Background: a turnstile's locking cylinder stands in an open-fronted recess in its drum-shaped base. This part lines the recess and closes the drum behind it.

Datum: middle of the recess's back face, at the floor plate's top; x points out through the front.
- Welded between the floor plate and a top plate 430 above it, and into a gap in the 20 mm drum wall. The front edge is at x = 155.
- The cylinder hangs at x = 95 from a 40 mm shelf, welded to this part at heights 327 to 367, and pushes with 15 kN. Its flange is 180 wide and must leave by the front.
- Two 10 mm pipes run along the left wall at heights 125 and 260, in clamps at x = 110, each with two M6 screws 20 apart vertically.
- Pipes, two 15 mm hoses lying 6 above the floor plate, and cables enter through the back.
- M10 bonding screw in the left front edge, at height 40.
- Up to 80 kN from the top plate.
- 10 a year.

One plate bent to a U does this with no welded corners. It is S235, 20 thick like the drum it joins, plasma cut and bent to an inside radius of 35.

The inside width is 228, which leaves the flange 24 each side on its way out.

The back has a slot 140 wide and 295 high with 25 corners. It starts 4 above the floor plate, so the hoses pass over its sill. The flat between the bends is only 158 wide, so a slot cut beforehand would lie over the die's opening and distort. It is milled after welding, through the open front.

The four M6 clamp holes go right through and are tapped before welding. Back and sides still have about 8,000 mm² around the slot, so 80 kN gives 10 N/mm².

The part in build123d (millimetres):

```python
"""Niche wall."""

from build123d import *

PLATE_T = 40
TOP_Z = 470
DRUM_H = TOP_Z - PLATE_T
BOND_Z = 80
NICHE_W, NICHE_T, NICHE_FRONT = 228, 20, 700
NICHE_BACK, NICHE_BEND, NICHE_SLOT, NICHE_SILL = 545, 35, (140, 295, 25), 4  # pipes, hoses and cables pass the slot in its back
SHELF_Z = 370
CYL_PORT_Z = (SHELF_Z - 205, SHELF_Z - 70)
PIPE_CLAMP_SCREWS = 20
PIPE_CLAMP_R = 655
THREAD = {4: (0.7, 4.5), 5: (0.8, 5.5), 6: (1, 6.6), 8: (1.25, 9), 10: (1.5, 11), 12: (1.75, 13.5), 16: (2, 17.5), 20: (2.5, 22), 24: (3, 26), 30: (3.5, 33)}
TAP_DEPTH = {5: 12, 6: 14, 8: 20, 10: 24, 12: 25, 16: 26}
TAP_RUNOUT = 3  # pitches that the drill goes deeper
DOWN = (Align.CENTER, Align.CENTER, Align.MAX)


def facing(at, normal, x_dir):
    return Plane(origin=at, x_dir=x_dir, z_dir=normal).location


def pair(x=0, y=0):
    return [Pos(s * x / 2, s * y / 2) for s in (-1, 1)]


JAMB_BOND = facing((NICHE_FRONT - NICHE_BACK, -(NICHE_W + NICHE_T) / 2, BOND_Z - PLATE_T), (1, 0, 0), (0, 0, 1))
PIPE_CLAMP_SEATS = [facing((PIPE_CLAMP_R - NICHE_BACK, -NICHE_W / 2, z - PLATE_T), (0, 1, 0), (1, 0, 0)) for z in CYL_PORT_Z]
PIPE_CLAMP_HOLES = [seat * p for seat in PIPE_CLAMP_SEATS for p in pair(y=PIPE_CLAMP_SCREWS)]


def bore(d, depth):
    Cylinder(d / 2, depth, align=DOWN, mode=Mode.SUBTRACT)


def tap(d, depth=None):
    """A blind coarse thread."""
    pitch, depth = THREAD[d][0], depth or TAP_DEPTH[d]
    bore(d, depth)
    bore(d - pitch, depth + TAP_RUNOUT * pitch)


def bent_channel(depth, width, thickness, radius, height):
    """An upright U that opens toward +x; the sizes are those inside."""
    with BuildPart() as wall:
        with BuildSketch():
            with Locations((depth, 0)):
                RectangleRounded(2 * (depth + thickness), width + 2 * thickness, radius + thickness)
                RectangleRounded(2 * depth, width, radius, mode=Mode.SUBTRACT)
        extrude(amount=height)
        split(bisect_by=Plane.YZ.offset(depth), keep=Keep.BOTTOM)
    return wall.part


with BuildPart() as wall:
    add(bent_channel(NICHE_FRONT - NICHE_BACK, NICHE_W, NICHE_T, NICHE_BEND, DRUM_H))
    with BuildSketch(Plane.YZ):
        with Locations((0, NICHE_SILL)):
            RectangleRounded(*NICHE_SLOT, align=(Align.CENTER, Align.MIN))
    extrude(amount=-NICHE_T, mode=Mode.SUBTRACT)
    with Locations(JAMB_BOND):
        tap(10)
    with Locations(*PIPE_CLAMP_HOLES):
        bore(6, NICHE_T)

result = wall.part
```
